- End cheek of the rotor in a peristaltic spray pump. Two of them, face to face, hold four rollers that squeeze the hoses.
- Datum: rotor axis; inner face z = 0, facing the rollers.
- Drive: a square shaft, 8 mm across flats, passes through.
- Rollers: 16 mm outside, on pins 6 mm thick and 65 mm long, on a 44 mm circle. The two inner faces stand 57.6 mm apart.
- Pump wall: 68 mm inside. The pump's floor lies 6.2 mm behind the inner face, with a thrust washer, 15 mm outside, that reaches to 3.7 mm behind it.
- Torque: 2.5 N m steady, 5 N m peak, at about 510 rpm.
- Grease, and chemicals if a hose bursts.
- 20,000 a year.

The cheek has to drive the rollers and keep their pins in without any screws. In moulded PA6-GF30 both are only a matter of shape.

It is a disc of 55 mm, 3.5 mm thick, which clears the pump's wall by 6.5 mm. The pins press into blind holes, 5.95 mm wide and 3.8 mm deep. Two cheeks leave 57.6 + 7.6 = 65.2 mm for a 65 mm pin, so the pins can't wander. Small bosses behind the holes keep a 1.5 mm floor and still clear the pump's floor by 0.9 mm.

A disc alone would give the square shaft only 3.5 mm to push on. I add a hub, 15 mm wide, that stands 8 mm inward between the rollers, where there is room. The square then bears over 11.5 mm. At 5 N m on one cheek alone the mean pressure is about 10 MPa. The 8.1 mm square slides on, so the drive can be lifted off.

The part in OpenSCAD (millimetres):

```openscad
// Roller carrier. One cheek of the rotor, drawn with its inner face on z = 0. Its blind holes keep the pins in.

$fn = 96;

DRAFT = 1.0;
ROLLER_R = 22;
eps = 0.01;

function lean(depth, draft) = abs(depth) * tan(draft);

module around(r, count, start = 0) {
    for (k = [0 : count - 1])
        rotate([0, 0, start + 360 * k / count])
            translate([r, 0, 0])
                children();
}

// A round pad from one level to another. With draft it narrows from start.
module pad(d, start, end, draft = 0) {
    r_start = d / 2;
    r_end = r_start - lean(end - start, draft);
    translate([0, 0, min(start, end)])
        cylinder(
            h = abs(end - start),
            r1 = start < end ? r_start : r_end,
            r2 = start < end ? r_end : r_start
        );
}

difference() {
    union() {
        pad(2 * ROLLER_R + 11, 0, -3.5, DRAFT);
        around(ROLLER_R, 4, 45)
            pad(10, -3, -5.3, 3);
        pad(15, -1, 8, DRAFT);
    }
    translate([-4.05, -4.05, -4])
        cube([8.1, 8.1, 12 + eps]);
    around(ROLLER_R, 4, 45)
        pad(5.95, -3.8, eps);
}
```
